Two cylinder bores and two air galleries meet at one flat joint, and a single gasket has to seal them all at 10 bar. Origin: the middle of the joint, x right, z up, in mm.

The cap has two round pilots of 11.85 at x ±9.5. Around them is a recess 1.55 deep with straight sides and round ends, 16.7 wide on 19.0 centres. Galleries of 2.5 open in the housing's face at x 0, z ±4.5. In the recess floor, a 2.4 wide slot runs from the right pilot's rim to the upper gallery, and another from the left pilot's rim to the lower. Rubber must not bulge into the slots' mouths at the pilots.

The cap closes metal to metal. The fitter offers it up with the gasket already on, so it must stay put without glue. Air may be oiled. We need 1,000 a year.

Oiled air points to nitrile, and a flat joint to sheet: 2 mm thick, 70 Shore A. In the 1.55 recess it is squeezed 22%. If the sheet varies between 1.8 and 2.2, the squeeze stays between 14 and 30%.

The outline is 14.8 wide, so the squeezed rubber has room to spread inside the 16.7 recess. The pilot holes are 11.7, slightly smaller than the pilots, so the gasket grips them while the cap is fitted. The air holes are 3 mm, clear of the 2.5 galleries.

A 2 mm round notch in the pilot hole's edge keeps the bulge away from each slot's mouth. Only two are needed, but I cut all four, so that the gasket works any way round.

The webs are down to about 1.4 mm, too narrow for a steel-rule die, so it is cut by laser.

The part in FreeCAD (millimetres):

```python
"""Cap seal, drawn lying flat: y here is the joint's z, and the thickness runs along z from one face."""

import FreeCAD as App
import Part
from FreeCAD import Vector

SIDES = (1, -1)  # right and left pilots, upper and lower galleries
ROD_PITCH = 19.0
ROD_X = ROD_PITCH / 2
GALLERY_UP = 4.5  # both lie midway between the pilots
GALLERIES = [Vector(0, s * GALLERY_UP, 0) for s in SIDES]
CAP_SEAL_W, CAP_SEAL_T, CAP_SEAL_BORE, CAP_SEAL_AIR = 14.8, 2, 11.7, 3
CAP_SEAL_NOTCH = 2  # the squeezed rubber stays clear of the air slots' mouths


def cap_seal_notches():
    """On the edges of the gasket's pilot holes, toward each gallery."""
    pilots = [Vector(s * ROD_X, 0, 0) for s in SIDES]
    return [pilot + (gallery - pilot).normalize() * (CAP_SEAL_BORE / 2) for pilot in pilots for gallery in GALLERIES]


r = CAP_SEAL_W / 2
outline = Part.Wire([
    Part.LineSegment(Vector(-ROD_X, -r, 0), Vector(ROD_X, -r, 0)).toShape(),
    Part.Arc(Vector(ROD_X, -r, 0), Vector(ROD_X + r, 0, 0), Vector(ROD_X, r, 0)).toShape(),
    Part.LineSegment(Vector(ROD_X, r, 0), Vector(-ROD_X, r, 0)).toShape(),
    Part.Arc(Vector(-ROD_X, r, 0), Vector(-ROD_X - r, 0, 0), Vector(-ROD_X, -r, 0)).toShape(),
])
seal = Part.Face(outline).extrude(Vector(0, 0, CAP_SEAL_T))

holes = [Part.makeCylinder(CAP_SEAL_BORE / 2, CAP_SEAL_T, Vector(s * ROD_X, 0, 0)) for s in SIDES]
holes += [Part.makeCylinder(CAP_SEAL_AIR / 2, CAP_SEAL_T, p) for p in GALLERIES]
holes += [Part.makeCylinder(CAP_SEAL_NOTCH / 2, CAP_SEAL_T, p) for p in cap_seal_notches()]
for hole in holes:
    seal = seal.cut(hole)

result = seal.removeSplitter()
Part.show(result)
```
